A short column that carries the steering slide's table on the beam that lifts it. Datum: the beam's top face, under the middle of the column.

The beam is slotted profile, 80 mm wide, with slots 20 mm to either side of its middle. The table's underside is 101 mm above the datum, and the table may be drilled anywhere over the column. A brace plate stands upright 40 mm ahead of the middle, flush with the beam's front face; I want it screwed to your part with four M8, 20 mm to either side of the middle, at heights 22 and 72 mm.

A hand may load the wheel with 15 kg, 1.14 m behind. With the slide's own weight, design for 350 Nm fore and aft. Two a year.

A length of 80 × 80 slotted profile is as wide as the beam, so its front face lands in the brace plate's plane, and the brace's screws find slots there without a hole being drilled. It is sawn to 100.95 mm, square at both ends, because table and beam both seat on its end faces.

All four cores are tapped M8 at both ends. The lower four take connector screws that run in the beam's slots, and the upper four hold the table. The connector screws are drawn tight from below, so the beam needs a 7 mm key hole right through it under each core. The four cores form a 40 mm square, 20 and 60 mm from the edge about which the joint tips. Under 350 Nm the far pair takes 350,000 × 60 / (2 × (20² + 60²)) = 2.6 kN each, before the brace helps. A 40 mm wide profile would have only one row of screws, 20 mm from its edge.

The part in FreeCAD (millimetres):

```python
"""Riser."""

import FreeCAD as App
import Part
from FreeCAD import Vector

SLAB = 19.05
GRID = 40
LIP, SLOT_DEPTH = 4.5, 12.5
SLOT = [(4.1, 0), (4.1, LIP), (10, LIP), (10, 7), (4.5, SLOT_DEPTH)]
CORE = 6.8
VOID = [(12, 27), (7, 32), (7, 36)]  # half width and distance from the node between four cells
GUIDE_BLOCK_H = 40
PLATFORM_Z = 745
STEER_BEAM_Z = 945
TABLE_TOP = STEER_BEAM_Z - 40 - GUIDE_BLOCK_H


def mirrored(half):
    """A whole outline from its right half."""
    return half + [(-u, v) for u, v in reversed(half)]


def cells(size):
    """Middles of the grid's cells across a profile of this size."""
    return [GRID / 2 - size / 2 + k * GRID for k in range(size // GRID)]


def prism(points, length):
    """A polygon extruded along z."""
    corners = [Vector(u, v, 0) for u, v in points]
    return Part.Face(Part.makePolygon(corners + corners[:1])).extrude(Vector(0, 0, length))


w, h, length = 80, 80, TABLE_TOP - SLAB - PLATFORM_Z
origin, z_axis = Vector(0, 0, 0), Vector(0, 0, 1)

bar = Part.makeBox(w, h, length, Vector(-w / 2, -h / 2, 0))
bar = bar.makeFillet(GRID / 10, [e for e in bar.Edges if e.BoundBox.ZLength > length / 2])

slot = prism(mirrored(SLOT), length)
for k in range(4):
    for c in cells(w):
        bar = bar.cut(slot.translated(Vector(c, -h / 2, 0)).rotated(origin, z_axis, 90 * k))

for u in cells(w):
    for v in cells(h):
        bar = bar.cut(Part.makeCylinder(CORE / 2, length, Vector(u, v, 0)))

void = prism(mirrored([(a, -b) for a, b in reversed(VOID)] + VOID), length)
for turn in (0, -90):
    bar = bar.cut(void.rotated(origin, z_axis, turn))

result = bar.removeSplitter()
Part.show(result)
```
